- A tool pocket is held up, and tipped through 90°, by this rolling part on its arm.
- It runs in a steel track and a steel fork made for 27 mm diameter, which need at least 24 mm of straight tread. Neither can be greased.
- It turns on a fixed steel pin of 8 mm, h9.
- It sits between two plastic cheeks, 28.25 mm apart at their closest beside it. The wall behind is 16 mm from the pin's centre.
- Load: 332 N in storage, 660 N during a tool change, square to the pin.
- Coolant mist, 0 to 50 °C.
- Needed: 30,000 a year.

With no grease allowed on the track, the roller has to run dry on steel both outside and in its bore. Acetal does that and does not mind coolant. A plain bore is enough: the pressure on the pin is 660 / (8 × 27.8) = 3 MPa, and the motion is slow and short.

The tread is 27 mm, as track and fork demand. The length is 27.8 mm, which nearly fills the fork and leaves 0.45 mm of end play at the tightest place. Edges rounded by 0.8 mm lead it into the track and still leave 26.2 mm of straight tread. The bore is 8.2 mm, for 0.2 mm of play on the pin.

It is turned from rod, tread and bore in one chucking, so that the tread runs true.

The part in OpenSCAD (millimetres):

```openscad
// Roller.

$fn = 96;

fork_y = 14.1;
roller_d = 27;
roller_bore = 8.2;
roller_edge = 0.8;
roller_l = 2 * fork_y - 0.4;

module roller() {
    rotate_extrude()
        difference() {
            offset(r = roller_edge)
                offset(delta = -roller_edge)
                    square([roller_d, roller_l], center = true);
            translate([-roller_d, -roller_l])
                square([roller_d + roller_bore / 2, 2 * roller_l]);
        }
}

roller();
```
